An analyzer of up to 65 kg is carried by two people, one at each side. Their fingers go into a notch in the cabinet and lift by this part. Datum: the inner face of the base pan's rim, y from the front of the side covers, 1.2 mm ahead of the front wall, z from the bench.

- The notch runs from y = 45 to 150. The rim continues beyond it, up to z = 54.
- Holes for M4 screws through the rim at y = 36 and 159, z = 49.
- Leave at least 35 mm of height for fingers.
- A drawer runner lies above, from z = 54.5.
- On one side the part also stops the drawer: a 5.5 mm screw head, reaching down to z = 53 at y = 98.5, must meet it 21.5 mm in from the datum.
- Load: 320 N a side, doubled for a jerk.
- Comfortable to bare fingers. 600 a year.

The bar is a beam across the notch, held at its ends. I cut it from 9.53 mm 6061-T6 plate: 139 mm long and 21.5 mm wide, so that its inner edge is also the drawer's stop.

With 640 N in the middle of the 123 mm between screws, the moment is 640 x 123/4 = 19.7 N m. The section modulus is 21.52 x 9.53²/6 = 326 mm³, or 316 mm³ with the lower edges rounded, which gives 62 MPa, about a quarter of the alloy's yield strength. A folded sheet edge would carry the load too, but it would cut into fingers. Left square, the bar's two lower long edges would press into them as well. So both are rounded to a radius of 2 mm along the notch, from y = 45 to 150; the upper inner edge stays square for the drawer's stop.

The bar lies from z = 45 to 54.5, under the runner, with 45 mm left below for the hand. It overlaps the stop screw's head by 1.5 mm.

Two M4 threads, 14 mm deep, enter the long edge. Lifting at mid-width pries on them with about 640 x 10.8/5/2 = 690 N each, which M4 screws hold easily. Powder coat covers the surface.

The model, in CadQuery:

```python
"""Lifting bar."""

import cadquery as cq

WALL_T = 1.52
HEAVY_T = 2.66
BLOCK_T = 9.53
M4 = 4
INNER = 314.18  # inner faces of the uprights
NOTCH_Y = (45, 150)  # lifting notch
BAR_X, BAR_Y, BAR_SCREWS = 290, (28, 167), [(36, 49), (159, 49)]  # the bar over each notch, which the fingers lift by
BAR_ROUND = 2  # radius of the bar's lower edges along the notch
DRAWER_Z = (56, 154)

width, top = INNER - HEAVY_T - BAR_X, DRAWER_Z[0] - WALL_T
low = top - BLOCK_T


def block(ys):
    """A square block of the bar's section, between two y positions."""
    return cq.Workplane("XY", origin=(0, ys[0], low)).box(width, ys[1] - ys[0], BLOCK_T, centered=False)


bar = block(BAR_Y).edges("|Z").fillet(2)
# along the notch, a section with rounded lower edges takes the square one's place
bar = bar.cut(block(NOTCH_Y)).union(block(NOTCH_Y).faces("<Z").edges("|Y").fillet(BAR_ROUND))
screw_holes = cq.Workplane("YZ").pushPoints(BAR_SCREWS).circle(M4 / 2).extrude(14)

result = bar.cut(screw_holes)
```
